This part closes the bottom of a sealed dry cabinet, whose side walls stand 556 mm apart, and passes its weight to two castor channels fitted from below; 500 are needed a year. From its front edge, the back wall starts at 628 mm and the channels, 78 mm wide, are centred at 41 and 587 mm; the upper face lies 58.8 mm above the shell's lower edge, level with ledges that reach 22 mm down the sides and 32 mm down the back, and the front must close, up to that face, a hollow sill whose lower rim is 3 mm above that edge. The full cabinet weighs 360 kg, so each corner takes 883 N, or 1,770 N on uneven ground; the air inside is dry, at 15 to 35 °C and at most 2 mbar, and two people push the empty cabinet, so weight counts.

The floor has to seal against four walls and carry corner loads, so it is one sheet with a skirt folded down on every side. It is laser cut and folded from 1.2 mm DC01, then powder coated after welding; dry air does not call for stainless. Sheet of 2 mm would add 3.1 kg (0.49 m² × 0.8 mm × 7.85).

The skirts are 58.8 mm high and reach the shell's lower edge. The side and rear ones lap the ledges, and the front one covers the open back of the sill up to floor level. With 1,770 N at a corner, the shear in one skirt is about 25 MPa (1,770 / (58.8 × 1.2)).

The skirts have no return lips, which would stop the channels from going in from below. The upper face has no holes, so only the edges need sealing. The corners are relieved for folding and closed with sealant.

The model, in OpenSCAD:

```openscad
// Floor, drawn upside down: its upper face lies on z = 0 and the skirts rise from it.
// The origin is the middle of that face; the front edge is at y = 314.

$fn = 96;

HEIGHT = 1830;
INNER_W = 556;
INNER_D = 640;
INNER_H = 1660;
SKIN = 1.2;
BASE_Z = 110;
TRIM = 25;
LIP = 12;
FRONT_Y = TRIM + LIP;
REAR_Y = TRIM + INNER_D;
FLOOR_Z = HEIGHT - SKIN - INNER_H;

w = INNER_W;
h = REAR_Y - FRONT_Y;
depth = FLOOR_Z - BASE_Z;
t = SKIN;
bend = 1;  // inside radius in thicknesses

relief = (2 * bend + 3) * t;
eps = 0.01;

// Rectangle that stands on the x axis, with its bottom corners rounded.
module trough(w, depth, r) {
    hull() {
        for (x = [-1, 1])
            translate([x * (w / 2 - r), r]) circle(r);
        translate([-w / 2, r]) square([w, depth - r]);
    }
}

// U section.
module channel(w, depth, t, bend = 1) {
    difference() {
        trough(w, depth, bend * t + t);
        translate([0, t]) trough(w - 2 * t, depth, bend * t);
    }
}

module bar(length) {
    rotate([90, 0, 90])
        linear_extrude(height = length, center = true)
            children();
}

module walls(span, length) {
    difference() {
        bar(length - 2 * t - 0.4) channel(span, depth, t, bend);
        for (x = [-1, 1])
            translate([x * length / 2, 0, 0])
                cube([relief, span + 2 * eps, relief], center = true);
    }
}

union() {
    walls(h, w);
    rotate([0, 0, 90]) walls(w, h);
}
```
